- Closes the rear of a contact housing round three crimped wires, locks the contacts in, and keeps out PVC melt at perhaps 20 MPa and 190 °C.
- It has to go in with the wires already attached.
- Positions from the connector's face and centre. The housing's pocket runs from 21.5 to 24 back and is an inverted T: a bar 19.4 wide from z = -7.4 to -0.6, and a stem from x = -3.2 to 4.15 up to z = 7.4.
- Crimps, 4.8 wide in z, pass through it. Their floors face outward, to -x, -x and +x, and lie in three rounds that widen the pocket beyond the T, of 2.6 radius about (-2.2, 4), (-8.7, -4) and (8.7, -4). From these points the crimps reach 0.55 inward.
- In front lie three cavities, 5.2 high, centred on pins at (0, 4) and (±6.5, -4). The contacts' legs end there at 19.9.
- Pins push each contact back with up to 20 N.
- Number needed: 50,000 a year.

Since the wires are already on, holes are out: the plate needs open notches that slide onto the crimps from the side. It is glass-filled PBT, V-0, injection moulded, 2.5 thick to fill the pocket.

The outline is 0.02 tight a side, so it presses in and shuts the joint. A chamfer of 0.3 on its horizontal front edges starts it. Melt behind it only seats it harder.

Each notch has 0.1 of play for its first 1.5 mm, then tapers over the last 1 mm to 0.1 of interference. That rib crushes onto the solid crimp and seals there, clear of the springs.

Three tongues, 2 wide and 5 high at the root, stand 1.5 into the cavities and end 0.1 behind the contacts' legs. Each meets its contact's two legs over about 2.7 mm², so a 20 N push gives 7.5 MPa. The tongues taper by 5 degrees to enter freely.

The model, in FreeCAD:

```python
"""Housing cover. Pressed in between the crimps: its tongues enter the cavities and lock the contacts, and the melt only seats it harder."""

import math

import FreeCAD as App
import Part
from FreeCAD import Vector

PLAY = 0.1
TIGHT = 0.02  # interference a side, where a joint must shut out the melt
NECK_LONG = 1.5
PIN_PITCH = 13
EARTH_OFFSET = 8
LEAD_IN = 0.3
CONTACT_T = 0.8
CONTACT_BEND_R = 2 * CONTACT_T
BACK_X = 2.2  # from a pin's middle to the centre of its channel's back
CRIMP_W = 2 * (CONTACT_BEND_R + CONTACT_T)
ROLL_X = -0.65
VALLEY = 0.4
COVER_AT = 21.5
HOUSING_END = 24
CHANNEL_PLAY = 0.2  # a side: the legs open by 0.1 at most, and never meet the wall
CAVITY_W, CAVITY_H, LEDGE = 6.7, 2 * (CONTACT_BEND_R + CONTACT_T + CHANNEL_PLAY), 0.8  # the cover seats on a ledge round the cavities
ANVIL_R = CAVITY_H / 2  # a crimp's floor lies on the round of its seat
CRUSH, CRUSH_LONG, JAW = 0.1, 1, 1  # a rib of the cover presses it there, and the cover's jaws reach to its corners
CRIMP_AT = COVER_AT - PLAY
CHANNEL_END = CRIMP_AT - NECK_LONG  # the legs stop short of the cover's joint, for 4.6 of creepage to earth
TONGUE_AT, TONGUE_W, TONGUE_DRAFT = CHANNEL_END + PLAY, 2, 5
PINS = [(0, EARTH_OFFSET / 2), (PIN_PITCH / 2, -EARTH_OFFSET / 2), (-PIN_PITCH / 2, -EARTH_OFFSET / 2)]  # earth, L, N
CONTACTS = [
    App.Placement(Vector(x, 0, z), App.Rotation(Vector(0, 1, 0), 180 if x > 0 else 0))
    * App.Placement(Vector(-BACK_X, 0, 0), App.Rotation())
    for x, z in PINS
]  # backs outward


def rolls(y, fat=0):
    """The straight sides and the two rolls of a B crimp."""
    roll = CRIMP_W / 4
    side = 2 * roll + fat
    tip = ROLL_X + roll + fat
    valley = roll - VALLEY + fat
    gap = roll - math.sqrt((roll + fat) ** 2 - valley**2)
    back_low = Vector(ROLL_X - ANVIL_R, y, -side)
    low = Vector(ROLL_X, y, -side)
    valley_low = Vector(ROLL_X + valley, y, -gap)
    valley_high = Vector(ROLL_X + valley, y, gap)
    high = Vector(ROLL_X, y, side)
    back_high = Vector(ROLL_X - ANVIL_R, y, side)
    return Part.Wire(
        [
            Part.LineSegment(back_low, low).toShape(),
            Part.Arc(low, Vector(tip, y, -roll), valley_low).toShape(),
            Part.LineSegment(valley_low, valley_high).toShape(),
            Part.Arc(valley_high, Vector(tip, y, roll), high).toShape(),
            Part.LineSegment(high, back_high).toShape(),
            Part.LineSegment(back_high, back_low).toShape(),
        ]
    )


def cover_outline(fat=0):
    """An inverted T between the three crimps."""
    bar, high = PIN_PITCH / 2 + BACK_X + JAW + fat, CAVITY_H + 2 * LEDGE + 2 * fat
    left, right = -BACK_X - JAW - fat, CAVITY_W / 2 + LEDGE + fat
    bottom = -EARTH_OFFSET / 2 - high / 2
    shoulder = bottom + high
    top = EARTH_OFFSET / 2 + high / 2
    return [
        (-bar, bottom),
        (bar, bottom),
        (bar, shoulder),
        (right, shoulder),
        (right, top),
        (left, top),
        (left, shoulder),
        (-bar, shoulder),
    ]


stages = ((COVER_AT, PLAY), (HOUSING_END - CRUSH_LONG, PLAY), (HOUSING_END, -CRUSH))  # each notch tapers to a crush rib, which shuts out the melt
notch = Part.makeLoft([rolls(y, fat) for y, fat in stages], True, True)

root_x, root_z = TONGUE_W / 2, CAVITY_H / 2 - PLAY
narrowing = (COVER_AT - TONGUE_AT) * math.tan(math.radians(TONGUE_DRAFT))
tip_x, tip_z = root_x - narrowing, root_z - narrowing
tongues = [
    Part.makeWedge(
        -tip_x, TONGUE_AT, -tip_z, -root_z, -root_x,
        tip_x, COVER_AT, tip_z, root_z, root_x,
        Vector(x, 0, z),
    )
    for x, z in PINS
]

points = [Vector(x, HOUSING_END, z) for x, z in cover_outline(TIGHT)]
cover = Part.Face(Part.makePolygon(points + points[:1])).extrude(Vector(0, COVER_AT - HOUSING_END, 0))
lead_in_edges = [
    edge
    for edge in cover.Edges
    if all(abs(v.Y - COVER_AT) < 1e-6 for v in edge.Vertexes)
    and abs(edge.Vertexes[0].Z - edge.Vertexes[-1].Z) < 1e-6
]
cover = cover.makeChamfer(LEAD_IN, lead_in_edges).fuse(tongues)
for place in CONTACTS:
    crimp = notch.copy()
    crimp.Placement = place
    cover = cover.cut(crimp)

result = cover
Part.show(result)
```
